Design the large gear that drives a hollow reducer in a robot's base. Leads pass through its middle, inside a fixed 60 mm tube.

Datum is the upper end face of the reducer's input sleeve, heights upward. The sleeve is 84 mm outside and 64 mm inside, with six M5 threads on a 75 mm circle. The driving pinion has 26 teeth of module 2, from −5 to +19 mm, on an axis 110 mm away; the ratio must be close to 3.2. The room is 180 mm across from −6 to +20 mm. Above that, a ball bearing 6818, 90 by 115 by 13 mm, supports the gear; its housing bore runs from 20 to 34 mm. The fixed tube has a collar of 66 mm at 33.5 mm.

Torque is 28 N m rated and 68 at peak, at up to 960 rpm, reversing constantly, in grease. 400 pieces a year.

A centre distance of 110 mm at module 2 means 110 teeth in all, so with 26 on the pinion this gear has 84, a ratio of 3.23. Its tips are 172 mm across and clear the room by 4 mm.

The teeth are 20 mm wide. The peak of 68 N m is 810 N at the pitch circle, only about 480 MPa on the flanks. Case-hardened 16MnCr5 is there for wear under constant reversal.

A recess of 84 mm, 3 mm deep, centres the gear on the sleeve, and six 5.5 mm holes take the screws. Their heads lie in an 85 mm counterbore inside the bearing's seat, so they need no extra height and the tube's collar has room. The seat is 90.01 mm, tight because this ring turns under the load, with a 96 mm shoulder below it.

The blank is turned and drilled, then hobbed and hardened; seat and recess are ground afterwards so that they run true.

The part in CadQuery (millimetres):

```python
"""Centre gear. Z = 0 is the lower face of the teeth, 3 mm below the sleeve's end face, from which the brief measures; Z points up."""

import math
import cadquery as cq

K5 = 0.01
CLEAR = {5: 5.5}


def polar(r, angle):
    return r * math.cos(math.radians(angle)), r * math.sin(math.radians(angle))


def tip_d(module, teeth):
    return module * (teeth + 2)


def involute(module, teeth, backlash):
    """(radius, half the tooth's angle) at five points of the involute from the root up to the tip."""
    pressure = math.radians(20)
    base, tip = module * teeth / 2 * math.cos(pressure), tip_d(module, teeth) / 2
    root = tip - 2.25 * module
    at_base = (math.pi / 2 - backlash) / teeth + math.tan(pressure) - pressure
    radii = [root + share * (tip - root) for share in (0, 0.1, 0.3, 0.6, 1)]
    rolls = [(r, math.acos(base / r)) for r in radii]
    return [(r, math.degrees(at_base - math.tan(roll) + roll)) for r, roll in rolls]


def teeth_of(sketch, module, teeth, backlash):
    """Draws the outline of a spur gear with a tooth on +X."""
    points, step = involute(module, teeth, backlash), 360 / teeth
    for k in range(teeth):
        rise, fall = ([polar(r, k * step + side * half) for r, half in points] for side in (-1, 1))
        sketch = sketch.lineTo(*rise[0]) if k else sketch.moveTo(*rise[0])
        sketch = (
            sketch.threePointArc(rise[1], rise[2])
            .threePointArc(rise[3], rise[4])
            .lineTo(*fall[4])
            .threePointArc(fall[3], fall[2])
            .threePointArc(fall[1], fall[0])
        )
    return sketch.close()


J1_WHEEL_MODULE = 2
J1_WHEEL_TEETH = 84
J1_WHEEL_BACKLASH = 0.06  # each tooth is thinned by that share of the module
J1_WHEEL_TIP = tip_d(J1_WHEEL_MODULE, J1_WHEEL_TEETH)
J1_WHEEL_FACE = 20
J1_WHEEL_BLANK = [(64, 3), (84, 3), (84, 0.5), (85, 0), (J1_WHEEL_TIP, 0), (J1_WHEEL_TIP, J1_WHEEL_FACE), (96, J1_WHEEL_FACE), (96, 23), (90 + K5, 23), (90 + K5, 35.5), (89, 36), (85, 36), (85, 28), (64, 28)]

blank = (
    cq.Workplane("XZ")
    .polyline([(d / 2, z) for d, z in J1_WHEEL_BLANK])
    .close()
    .revolve(360, (0, 0, 0), (0, 1, 0))
    .copyWorkplane(cq.Workplane("XY", origin=(0, 0, 28)))
    .polarArray(75 / 2, 0, 360, 6)
    .hole(CLEAR[5], 26)
)

rim = cq.Workplane("XY").circle(J1_WHEEL_TIP / 2 + 1)
tooth_gaps = teeth_of(rim, J1_WHEEL_MODULE, J1_WHEEL_TEETH, J1_WHEEL_BACKLASH).extrude(J1_WHEEL_FACE)

result = blank.cut(tooth_gaps)
```
